This panel crosses the front of a walker's table and holds the patient's touch screen; 5 a year. Datum: centre line, and the handlebar's rod, 69 mm below the panel; + is rearward.

It lies on two side rails, 758 mm over their outsides, under an 80 mm wide cross tube centred at +6. M5 screws join all three at ±348, +25 and −15. More M5 screws pass through at ±99 and ±283.5, each at ±12; M4 at 14 left, −26, and at 14 right, +26. A keypad hangs at 247 and 337 to the left, −72, on M4.

Two 22 mm stems rise from the rod at ±184. They swing 15° sideways and 6° fore and aft, and mustn't touch the panel.

The screen is 232 × 158 × 9 mm, visible over 216 × 134, and weighs 0.6 kg. Tilt it back 20 to 30°, ahead of the tube. A hand may lean on its top edge with 100 N.

One folded sheet does both jobs: the flat part is clamped between rails and tube, and the front part turns up to hold the screen. It is 3 mm 5052-H32, an alloy that bends well, laser-cut and folded once, 102 mm ahead of the rod. The upright part leans 26° from square.

The window is 216 × 134 mm, so the screen's frame overlaps it by 8 mm at the sides and 12 mm above and below. Four pressed M4 nuts beside it take the clamps that hold the screen from the front.

The weakest place is level with the shoulders of the outline, where only 44 mm of sheet remains on each side of the window. A hand's 100 N, 108 mm higher, gives 10.8 N m there and 82 MPa; the alloy yields at about 190.

At the panel's top face the stems sweep 61 × 37 mm. The slots are 68 × 40 mm, so they never act as stops.

CAD program (CadQuery, mm):

```python
"""Screen support. x runs to the walker's left, y rearward and z up from the panel's underside; the handlebar's rod lies at y = -150, z = -69."""

import math
import cadquery as cq

CLEAR = {3: 3.4, 4: 4.5, 5: 5.5, 6: 6.6}  # clearance holes
CLINCH = {3: (4.2, 6.3, 1.5), 4: (5.4, 7.9, 2)}  # self-clinching nuts: hole, body, height
THICK = 3
TOP_TUBE, TOP_TUBE_Y, SUPPORT_HALF = (80, 40, 3), -144, 361
TOP_SCREWS = [(348, -125), (348, -165)]
SUPPORT_Y, SUPPORT_LEAN = -252, 26
WING = [(SUPPORT_HALF, 56, 6), (255, 57, 120), (195, 75, 120), (152, 80, 3), (152, 188, 8)]
SCREEN_S = 100
WINDOW = (216, 134)
CLAMP_X = 135
CLAMP_S = (60, 158)
KEYPAD_AT, KEYPAD_SCREWS = (292, -222), (-45, 45)
ROD_Y = -150
ROD_W = -69
STEM_X = 184
STEM_D = 22
PUSH, TURN = 6, 15  # each way from the middle
HANGER_X = 266.5
HANGER_SCREWS = [(17, -12), (17, 12)]
INNER_HANGER_X = 82
CAGE_SCREWS = [(14, -26), (-14, 26)]


def sin(a):
    return math.sin(math.radians(a))


def cos(a):
    return math.cos(math.radians(a))


def tan(a):
    return math.tan(math.radians(a))


def both_halves(points):
    return [*points, *[(-p[0], *p[1:]) for p in reversed(points)]]


def holes(points, d):
    return cq.Workplane("XY").pushPoints(points).circle(d / 2).extrude(THICK)


FACE = cq.Plane(origin=(0, SUPPORT_Y, 0), xDir=(1, 0, 0), normal=(0, -cos(SUPPORT_LEAN), -sin(SUPPORT_LEAN)))  # the screen support's forward face


def stem_slot(w):
    """Half the length and width that a stem sweeps at height w; its stop is a slot in the cross tube's top wall, not in this panel."""
    return [round(STEM_D / 2 / cos(a) + (w - ROD_W) * tan(a), 2) for a in (TURN, PUSH)]


def hanger_screws():
    return both_halves([(hanger + x, ROD_Y + y) for hanger in (HANGER_X, INNER_HANGER_X) for x, y in HANGER_SCREWS])


def cage_screws():
    return [(x, ROD_Y + y) for x, y in CAGE_SCREWS]


def make_panel():
    """The flat panel with its front edge folded up, bent at an inside radius of one thickness."""
    rear = TOP_TUBE_Y + TOP_TUBE[0] / 2
    reach = 12
    inside = SUPPORT_Y + THICK * tan((90 - SUPPORT_LEAN) / 2)
    tip = (SUPPORT_Y - reach * sin(SUPPORT_LEAN), reach * cos(SUPPORT_LEAN))
    return (
        cq.Workplane("YZ", origin=(-SUPPORT_HALF, 0, 0))
        .polyline([
            (rear, 0),
            (SUPPORT_Y, 0),
            tip,
            (tip[0] + THICK * cos(SUPPORT_LEAN), tip[1] + THICK * sin(SUPPORT_LEAN)),
            (inside, THICK),
            (rear, THICK),
        ])
        .close()
        .extrude(2 * SUPPORT_HALF)
        .edges(cq.NearestToPointSelector((0, SUPPORT_Y, 0)))
        .fillet(2 * THICK)
        .edges(cq.NearestToPointSelector((0, inside, THICK)))
        .fillet(THICK)
    )


def make_face():
    """The leaning sheet that carries the screen."""
    corners = [p[:2] for p in both_halves([(SUPPORT_HALF, 10), *WING])]
    wing = cq.Sketch().polygon([*corners, corners[0]])
    for x, s, r in both_halves(WING):
        wing = wing.vertices(cq.NearestToPointSelector((x, s, 0))).fillet(r).reset()
    window = cq.Sketch().rect(*WINDOW).vertices().fillet(2).reset()

    face = cq.Workplane(FACE).placeSketch(wing).extrude(-THICK)
    face = face.cut(cq.Workplane(FACE).center(0, SCREEN_S).placeSketch(window).extrude(-THICK))
    return face.cut(
        cq.Workplane(FACE)
        .pushPoints([(x, s) for x in (-CLAMP_X, CLAMP_X) for s in CLAMP_S])
        .circle(CLINCH[4][0] / 2)
        .extrude(-THICK)
    )


def make_screen_support():
    long, wide = stem_slot(15)
    stem_slots = (
        cq.Workplane("XY")
        .pushPoints([(-STEM_X, ROD_Y), (STEM_X, ROD_Y)])
        .rect(2 * long, 2 * wide)
        .extrude(THICK)
        .edges("|Z")
        .fillet(8)
    )
    keypad_screws = [(KEYPAD_AT[0] + x, KEYPAD_AT[1]) for x in KEYPAD_SCREWS]
    return (
        make_panel()
        .union(make_face())
        .cut(stem_slots)
        .cut(holes(cage_screws() + keypad_screws, CLEAR[4]))
        .cut(holes(hanger_screws() + both_halves(TOP_SCREWS), CLEAR[5]))
    )


result = make_screen_support()
```
